A force tester's sheet-metal control box is held to the base plate by two posts inside its side walls, one left and one right, 200 a year in all. Take as datum the inner face of the box's side, at base level, on the line of its screws. Two M4 countersunk screws come through the 2 mm side at heights of 6.5 and 70 mm; their heads are 2.5 mm deep. M5 screws rise through 5.5 mm holes in the base, 20 and 32 mm inward from the side. The box's front sheet is 5.5 mm ahead of the screw line. The post also carries an M4 earth terminal for the frame, reachable from above. The load is box and electrics, about 2 kg, plus the knocks of a bench.

The post needs one face against the box, one on the base and an earth point on top, which a plain upright plate gives. It is 39 x 75 mm, milled from 10 mm 6061. Its front is 5 mm ahead of the screw line, 0.5 mm clear of the front sheet.

All threads lie in the plate's middle plane, so one part, turned half round about the vertical, serves both sides. The M4 heads are deeper than the sheet, so their cones run on into the post; each thread there starts with a countersink of 5.4 mm. Without it the screws would jam before they clamped.

The M5 threads in the foot are 12 mm apart. With 0.25 mm of play in the base's holes, the post is first drawn to the box's side and only then tightened down, so the welded box isn't forced. The earth thread is in the top edge, 25 mm inward. Anodising is masked where the part must conduct.

The part in build123d (millimetres):

```python
"""Box post. Takes two of the hood's screws, and is made fast to the base once they have drawn it to the hood. Origin: the middle of its outer face's lower edge."""

import math
from build123d import *

DOWN = (0, 0, -1)
RIGHT = (1, 0, 0)
BACK = (0, 1, 0)
HANGING = (Align.CENTER, Align.CENTER, Align.MAX)
PITCH = {2.5: 0.45, 3: 0.5, 4: 0.7, 5: 0.8, 6: 1, 10: 1, 12: 1}  # M10 and M12 are fine threads
THREAD_DEPTH = {2.5: 5, 3: 8, 4: 11.5, 5: 13, 6: 12}  # blind holes
CHIP_ROOM = 3  # pitches drilled past the thread
DRILL_POINT = 140
EDGE, LEAD_IN = 0.5, 0.3
PLATE_T = 10
PED_H = 75
MID_PLATE = PLATE_T / 2
BOX_POST_W = 39
BOX_POST_FEET = (-32, -20)
BOX_POST_EARTH = -25
HOOD_SCREW_ZS = (6.5, 70)
HEAD_ROOT = 5.4


def facing(way, points, origin=(0, 0, 0)):
    """A place at each point whose z axis points that way."""
    return [Plane(Vector(p) + Vector(origin), x_dir=BACK if way[0] else RIGHT, z_dir=way).location for p in points]


def tap_drill(d):
    return round(d - PITCH[d], 2)


def drilled(d, depth):
    """A blind hole with the drill's point."""
    Cylinder(d / 2, depth, align=HANGING, mode=Mode.SUBTRACT)
    with Locations((0, 0, -depth)):
        Cone(0, d / 2, d / 2 / math.tan(math.radians(DRILL_POINT / 2)), align=HANGING, mode=Mode.SUBTRACT)


def bored(d, depth, lead_in=0):
    Cylinder(d / 2, depth, align=HANGING, mode=Mode.SUBTRACT)
    if lead_in:
        Cone(d / 2, d / 2 + lead_in, lead_in, align=HANGING, mode=Mode.SUBTRACT)


def tapped(d, depth=None, room=CHIP_ROOM):
    depth = depth or THREAD_DEPTH[d]
    drilled(tap_drill(d), depth + room * PITCH[d])
    bored(d, depth, LEAD_IN)


def blank(outline, thickness, plane=Plane.XY, edge=EDGE):
    """A plate from plane along its normal, with the edges of both faces broken."""
    with BuildPart() as plate:
        extrude(plane * outline, thickness, dir=plane.z_dir)
        faces = plate.faces().filter_by(plane)
        chamfer([e for f in faces for e in f.outer_wire().edges()], edge)
    return plate.part


def oblong(x0, x1, y0, y1):
    """A rectangle with broken corners."""
    with BuildSketch() as outline:
        with Locations(((x0 + x1) / 2, (y0 + y1) / 2)):
            Rectangle(x1 - x0, y1 - y0)
        chamfer(outline.vertices(), EDGE)
    return outline.sketch


with BuildPart() as post:
    add(blank(oblong(-BOX_POST_W, 0, 0, PED_H), PLATE_T, Plane.XZ.offset(-MID_PLATE)))
    with Locations(facing(RIGHT, [(0, 0, z) for z in HOOD_SCREW_ZS])):
        tapped(4)
        bored(4, 1, (HEAD_ROOT - 4) / 2)
    with Locations(facing(DOWN, [(x, 0, 0) for x in BOX_POST_FEET])):
        tapped(5)
    with Locations((BOX_POST_EARTH, 0, PED_H)):
        tapped(4)

result = post.part
```
